Ions leave a mass filter through a 4 mm hole and have to be caught and measured as a current, down to 1e-13 A. Design the collector.

z = 0 is the underside of the plate with that hole, and the beam comes down the axis. The collector stands on a flat ceramic disc at z = -19, over an M1.6 thread on the axis, which is also its electrical contact. An earthed tube of 10.9 mm bore surrounds it; touching tube or plate would short the signal.

For weak signals a second detector, its 5 mm mouth facing the axis from 7 mm away at z = -7.5, must be able to pull the ions out sideways, through a 9 mm hole in the tube at the same height. Electrons knocked loose by the ions shouldn't escape upward. High vacuum, 200 °C bake, no mechanical load. 300 a year.

The collector must hold on to what hits it, yet let ions out sideways on demand. That makes it a deep cup with a window.

It is turned from 7.94 mm 304L bar with the outside left at stock size, which leaves 1.48 mm to the earthed tube. The 6.5 mm bore is wider than the 4 mm beam hole and 16.5 mm deep. Of electrons thrown off the screw head in its middle, 14.7 mm down, about 3.25² / (3.25² + 14.7²) = 5 % can leave by the mouth.

At 18 mm overall the cup stops 1 mm short of the plate. The window is a 6.4 mm cross hole through one wall, its centre 11.5 mm above the underside, level with the second detector. A 3.3 mm band of wall stays whole above it. The 1.5 mm floor has a 1.8 mm hole for the M1.6 screw that holds the cup and carries its current.

The model, in CadQuery:

```python
"""Faraday cup. The second detector, a multiplier, draws ions out through the window in its side.

z = 0 is the cup's underside, which stands at z = -19 in the brief.
"""

import cadquery as cq

M1_6_CLEAR = 1.8
EXIT_T = 6
EXIT_RECESS = 1
APERTURE_T = 1
POST_L = 137
CUP_D, CUP_BORE, CUP_L, CUP_FLOOR, CUP_GAP, CUP_WINDOW = 7.94, 6.5, 18, 1.5, 1, 6.4
MULTIPLIER_H, MULTIPLIER_RISE, MULTIPLIER_FUNNEL = 90, 1.5, 5
SHIELD_SEAT = EXIT_T - EXIT_RECESS - APERTURE_T
CUP_Z = POST_L + SHIELD_SEAT - CUP_GAP - CUP_L
MULTIPLIER_Z = POST_L + MULTIPLIER_RISE - MULTIPLIER_H
FUNNEL_Z = MULTIPLIER_Z + MULTIPLIER_H - MULTIPLIER_FUNNEL

window = (
    cq.Workplane("YZ")
    .center(0, FUNNEL_Z - CUP_Z)
    .circle(CUP_WINDOW / 2)
    .extrude(-CUP_D / 2)
)

cup = (
    cq.Workplane("XY")
    .circle(CUP_D / 2)
    .circle(M1_6_CLEAR / 2)
    .extrude(CUP_L)
    .faces(">Z")
    .workplane(origin=(0, 0, CUP_L))
    .hole(CUP_BORE, CUP_L - CUP_FLOOR)
    .cut(window)
)

result = cup
```
